- Two of these cross members hold the lengthwise pin on which a cart's rear wheels rock.
- Measured from the cart's centre line and the deck's underside: the pin's axis is on the centre line, 83.5 mm down. The pin sits in a boss of 76 mm outside diameter.
- The ends meet two long beams, 120 mm deep, whose inner faces are 810 mm apart. The deck lies on top.
- A plate that keeps the pin in place needs two M12 threads, 45 mm to each side and 116.5 mm down.
- Worst load from the pin: 38 kN upward on one member.
- The swivelling wheels rise to within 175 mm of the deck.
- Yearly need: 120.

A plain strip as deep as the long beams would be simplest, but it fails at the boss. The boss hole is 76.4 mm and reaches 121.7 mm below the deck, so it would break out of a 120 mm edge. The plate therefore gets a belly. It is 145.5 mm deep over the middle 120 mm and tapers back to 120 over a width of 300. That stays 29 mm above the wheels.

The load gives 38 kN x 0.81 m / 4 = 7.7 kN m. In 19.05 mm S355, the section through the hole has a modulus of 45 cm³, so it sees 170 MPa, counting neither the deck nor the boss.

The outline is laser-cut, belly included, at no extra cost. The two M12 threads fall inside the belly. Both members get them, so they are the same piece, though only one carries the keeper.

The part in CadQuery (millimetres):

```python
"""Caster beam. Two of them carry the rocker's pin.

x counts from the cart's centre line and y is the height above the floor; the deck's underside lies at y = 540.47.
"""

import cadquery as cq

DECK_T = 9.53
HEAVY = 19.05
DECK_H = 550
UNDER = DECK_H - DECK_T
BEAM_X, BEAM_W, BEAM_LOW = 455, 100, UNDER - 120
BOSS_D = 76
PIVOT_Z = 457
PIVOT_D = 50
PIVOT_BELLY = 62
KEEPER = (120, 30)
KEEPER_DEEP = 7
KEEPER_BOLT = 45
KEEPER_DROP = PIVOT_D / 2 - KEEPER_DEEP + KEEPER[1] / 2


def both(x, y):
    return [(-x, y), (x, y)]


beam = (
    cq.Workplane("XY")
    .polyline(
        [
            (BEAM_W / 2 - BEAM_X, UNDER),
            (BEAM_W / 2 - BEAM_X, BEAM_LOW),
            (-150, BEAM_LOW),
            *both(60, PIVOT_Z - PIVOT_BELLY),
            (150, BEAM_LOW),
            (BEAM_X - BEAM_W / 2, BEAM_LOW),
            (BEAM_X - BEAM_W / 2, UNDER),
        ]
    )
    .close()
    .pushPoints([(0, PIVOT_Z)])
    .circle((BOSS_D + 0.4) / 2)
    .pushPoints(both(KEEPER_BOLT, PIVOT_Z - KEEPER_DROP))
    .circle(12 / 2)
    .extrude(HEAVY)
)

result = beam
```
